In a 480 V breaker stack this part separates the bus from the cable compartment and steadies the feeder bars passing through. Datum: stack's middle (x), floor (z); mm.

- It lies on the rear of two frame flanges, x ±249 to ±276, with M6 screws at x ±264.4, z 265, 1165 and 2065.
- Up to four feeders of 800 A: upright bars 60 x 10 at x -127, 0 and 127, z 251.9, 785.3, 1318.7 and 1852.1. In front of the part they are 80 high.
- Fault: 2.8 kN/m between phases at an estimated 45 kA peak; over 0.22 m of bar, 0.6 kN sideways.
- A socket of 26 mm outside diameter must reach bolts in front of it: x -212 and -152, z 1628.7 ±40; x -85 and -25, z 1095.3 ±40; x 42 and 102, z 561.9 ±40.
- An earth bar passes at x -190 to -150, z 49 to 55.
- Height available: z 3 to 2330.
- The bus is cooled by air that comes in from the cable compartment at the floor and leaves through the roof.
- 400 a year.

Every phase goes through its own hole, so steel would heat round each bar, and it would need insulators too. GPO-3, a glass polyester laminate, insulates, resists tracking and can touch the bars directly. One sheet, 546 x 2290 x 12 mm, is routed to shape; at 400 a year a mould would not pay.

- **Bar slots:** 10.3 mm wide and 68.2 mm high with round ends. The ends catch the bar's corners, so it has under 0.2 mm of play each way. The 80 mm part of a bar can't pass, which stops the bar from moving rearward.
- **Fault force:** 600 N on about 58 x 12 mm of slot side is 0.9 MPa. The pushes of the three phases largely cancel within the sheet.
- **Twelve slots:** all four feeders are provided for, so one part fits every stack. Where a feeder is absent, its three slots would stand open, too narrow for a finger but not for a screwdriver, so a strip of GPO-3, 340 x 90 x 3 mm, is glued over them on the rear face.
- **Socket holes:** twelve of 28 mm let the bus bolts be tightened with the barrier in place. A live bolt stands about 170 mm straight in front of each, within reach of a tool from the cable compartment, so each hole is shut by a flanged push-in plug of flame-retardant nylon, 28 mm, ribbed to hold in the 12 mm sheet and taken out only while the bus is dead.
- **Earth bar:** a notch in the lower edge, 52 mm wide, clears it by 6 mm at each side.
- **Air gap:** the sheet ends 32 mm over the floor, which lets the bus's cooling air in. No live bar is nearer than 140 mm to this gap, but a tool reaches that far. The floor plate's designer is therefore asked for a steel angle, 550 mm long and 100 mm high, 60 mm behind the sheet, with a slot 44 mm wide from its top down to z 47 for the earth bar. Air passes over it and under the sheet, but no straight tool gets to a live bar: one that comes over the angle runs into the floor, and one that comes through the slot, over the earth bar, can rise only 10 mm in 72 and stays under the live bars. The angle must be screwed down, not welded: the feeder bars reach 92 mm behind the sheet, so the angle is slid back along the earth bar while the sheet is put on.
- **Upper edge:** the bus's air needs no gap under the roof, and one of 35 mm would let a tool in there too, so the sheet goes up to z 2325. The 5 mm that is left lets a thin tool in only nearly level, about 200 mm over the live bars.

The model, in FreeCAD, is of the sheet alone; the strips, the plugs and the steel angle are pieces of their own:

```python
"""Feeder barrier. The origin is on its front face, in the middle of its width and 1165 over the floor; y points rearward."""

import FreeCAD as App
import Part
from FreeCAD import Vector

SECTION_W = 558.8
HALF_W = SECTION_W / 2
FRAME_H = 2330
MID_Z = FRAME_H / 2
POST_HOLE = 15  # from a frame's outer face
POST_X = HALF_W - POST_HOLE
CLEAR_6 = 7
BARRIER_SCREW_Z = (-900, 0, 900)  # about mid height
CELL_PITCH = 533.4
DOOR_H = 486
STRIP_H = 40
GAP = (CELL_PITCH - DOOR_H - STRIP_H) / 2
STRIP_Z = [MID_Z + k * CELL_PITCH for k in range(-2, 3)]  # middles of the strips under and over the doors
CELL_Z = dict(zip("DCBA", (z + STRIP_H / 2 + GAP for z in STRIP_Z)))  # lower edges of the doors
POLE_PITCH = 127
POLE_X = (-POLE_PITCH, 0, POLE_PITCH)
LOAD_Z = 130
STAB_T = 10
STAB_H = 60
STAB_SLOT = (STAB_H + 8.2, STAB_T + 0.3)  # its round ends hold the corners of the bar
SHOE_X = -170
SHOE_W = 40
SUPPORT_W = 546
BARRIER_H = 2290
BARRIER_Z0 = 35  # its lower edge, with the air gap under it; its upper edge is 5 under the roof
BARRIER_T = 12
MAIN_Z = [CELL_Z[row] + 440 for row in "BCD"]
MAIN_BOLTS = [(x, z) for x in (-85, -25) for z in (-40, 40)]
SOCKET_HOLE = 28  # each is shut by a push-in plug
RUNBACK_Z = [z + LOAD_Z for z in CELL_Z.values()]


def holes(d, points):
    return [Part.makeCylinder(d / 2, BARRIER_T, Vector(x, 0, z), Vector(0, 1, 0)) for x, z in points]


def pane(w, h, x, z, radius):
    box = Part.makeBox(w, BARRIER_T, h, Vector(x - w / 2, 0, z - h / 2))
    corners = [e for e in box.Edges if abs(e.Vertexes[0].Y - e.Vertexes[-1].Y) > BARRIER_T / 2]
    return box.makeFillet(radius, corners)


def upright_slot(length, width, x, z):
    r = width / 2
    s = length / 2 - r
    a, b = Vector(x + r, 0, z - s), Vector(x + r, 0, z + s)
    c, d = Vector(x - r, 0, z + s), Vector(x - r, 0, z - s)
    wire = Part.Wire([
        Part.LineSegment(a, b).toShape(),
        Part.Arc(b, Vector(x, 0, z + length / 2), c).toShape(),
        Part.LineSegment(c, d).toShape(),
        Part.Arc(d, Vector(x, 0, z - length / 2), a).toShape(),
    ])
    return Part.Face(wire).extrude(Vector(0, BARRIER_T, 0))


BARRIER_SCREWS = [(s * POST_X, z) for s in (-1, 1) for z in BARRIER_SCREW_Z]
bars = [(x, z) for x in POLE_X for z in RUNBACK_Z]  # a strip is glued over the slots of an absent feeder

part = pane(SUPPORT_W, BARRIER_H, 0, BARRIER_Z0 + BARRIER_H / 2 - MID_Z, 5)
cuts = [upright_slot(*STAB_SLOT, x, z - MID_Z) for x, z in bars]
cuts += holes(CLEAR_6, BARRIER_SCREWS)
cuts += holes(SOCKET_HOLE, [(pole + x, main + z - MID_Z) for pole, main in zip(POLE_X, MAIN_Z) for x, z in MAIN_BOLTS])
# notch over the earth bar
cuts.append(pane(SHOE_W + 12, 60, SHOE_X, BARRIER_Z0 - MID_Z, 5))

result = part.cut(cuts)
Part.show(result)
```
